Under a small drone a battery of 72 x 35 x 22 mm, 110 g, hangs flat beneath three level carbon rods of 4 mm: a long upper one and, crossing under it toward each end, a lower one. Design the holder for one end; the same piece, turned half a turn about the vertical, holds the other. The datum is the middle of the battery's top, x along its length. At this end two rods cross above x -24, y 1.3. One has its axis at z 7 and runs off toward -y, 70 degrees from x; the other, at z 11.2, runs off toward -x, 3 degrees from it. Thread binds the crossing, 5.6 mm thick and 4.5 mm to each side along the rods. A rubber band, 3 x 1 mm, goes under the battery and pulls each end of the holder down with up to 7.5 N in a hard landing. Students change the battery by hand. Four a year.

The holder has to make a flat seat under two rods at different heights, locate the battery and anchor the band.

- **Rail:** it runs under the lower rod, 44 mm long, 4.5 wide and 4 deep above the battery. The band's pull bends it with about 7.5 x 22 = 165 N mm. On a section modulus of 12 mm³ that is 14 MPa, roughly a third of what sintered PA12 bears.
- **Lips:** they reach 5 mm down at both sides and at the outer end, with 0.5 mm of play. The turned copy stops the other end.
- **Hooks:** the lowest 1.6 mm of the rail stands out 2 mm at each end, so that the band can't slip off downward.
- **Rod seats:** two troughs, 7 mm long, take the rods just beyond their binding and are glued there. They stand at different heights, so the seat comes out level.

Sintering makes the skewed troughs and the hooks in one piece without tooling.

The model, in OpenSCAD:

```openscad
// Pack cradle. Origin: the middle of the pack's top. Two make a flat seat, each glued under a strut and the diagonal. Its lips stop the pack's sides and one end, and hook a band.

$fn = 96;

ARM_Z = 234;
LEG_R = 56;
LEG_SPLAY = 10;
ROD_D = 4;
ROD_PLAY = 0.3;
BRACE_Z = 134;
ROD_STEP = 4.2;
STRUT_X = 24;
BINDING_D = 5.6;
BINDING_L = 9;
PACK = [72, 35, 22];  // three lithium cells of 1300 mAh, 110 g, slung under the struts for free flight
PACK_PLAY = 0.5;
CRADLE_L = 44;
CRADLE_W = 4.5;
CRADLE_T = 1.6;
CRADLE_LIP = 5;
CRADLE_HOOK = 2;
TROUGH_W = 6;
TROUGH_L = 7;
CRADLE_DEPTH = 4;  // the rails above the pack, which carry the bands' pull to the rods

function leg_radius(z) = LEG_R + (ARM_Z - z) * tan(LEG_SPLAY);

DIAGONAL_Z = BRACE_Z - 2 * ROD_STEP;
STRUT_Z = BRACE_Z - 3 * ROD_STEP;
DIAGONAL_SKEW = -ROD_STEP / leg_radius(DIAGONAL_Z);  // radians
STRUT_ENDS = [
    [-STRUT_X, -STRUT_X * DIAGONAL_SKEW, STRUT_Z],
    [ROD_STEP + 0.3, -leg_radius(STRUT_Z), STRUT_Z]
];
STRUT_RUN = STRUT_ENDS[1] - STRUT_ENDS[0];
STRUT_HEADING = atan2(STRUT_RUN.y, STRUT_RUN.x);
PACK_TOP = STRUT_Z - BINDING_D / 2 - 0.2 - CRADLE_DEPTH;
MIDDLE_KNOT = STRUT_ENDS[0];
RODS = [
    [STRUT_HEADING, STRUT_Z],
    [180 + DIAGONAL_SKEW * 180 / PI, DIAGONAL_Z]
];

length = PACK.x + 2 * PACK_PLAY;
width = PACK.y + 2 * PACK_PLAY;

// a box centred in x and y, standing on z = 0
module block(x, y, z) {
    translate([-x / 2, -y / 2, 0])
        cube([x, y, z]);
}

module cradle_rail() {
    translate([STRUT_ENDS[0].x - STRUT_ENDS[0].y * STRUT_RUN.x / STRUT_RUN.y, 0, -CRADLE_LIP])
        rotate([0, 0, STRUT_HEADING]) {
            block(CRADLE_L, CRADLE_W, CRADLE_LIP + CRADLE_DEPTH);
            block(CRADLE_L + 2 * CRADLE_HOOK, CRADLE_W, CRADLE_T);
        }
}

module end_stop() {
    translate([-length / 2 - CRADLE_T, MIDDLE_KNOT.y - TROUGH_W / 2, -CRADLE_LIP])
        cube([length / 2 + CRADLE_T - STRUT_X, TROUGH_W, CRADLE_LIP + CRADLE_DEPTH]);
}

// the middle of a trough, beyond the rods' binding
module at_trough(way) {
    translate([MIDDLE_KNOT.x, MIDDLE_KNOT.y, 0])
        rotate([0, 0, way])
            translate([(BINDING_L + TROUGH_L) / 2 + 1, 0, 0])
                children();
}

difference() {
    union() {
        cradle_rail();
        end_stop();
        for (rod = RODS)  // a trough for each rod, beyond their binding
            at_trough(rod[0])
                block(TROUGH_L, TROUGH_W, rod[1] - PACK_TOP - ROD_D / 4);
    }

    // the pack
    translate([0, 0, -PACK.z])
        block(length, width, PACK.z);

    // the rods
    for (rod = RODS)
        at_trough(rod[0])
            translate([0, 0, rod[1] - PACK_TOP])
                rotate([0, 90, 0])
                    cylinder(d = ROD_D + ROD_PLAY, h = 2 * TROUGH_L, center = true);
}
```
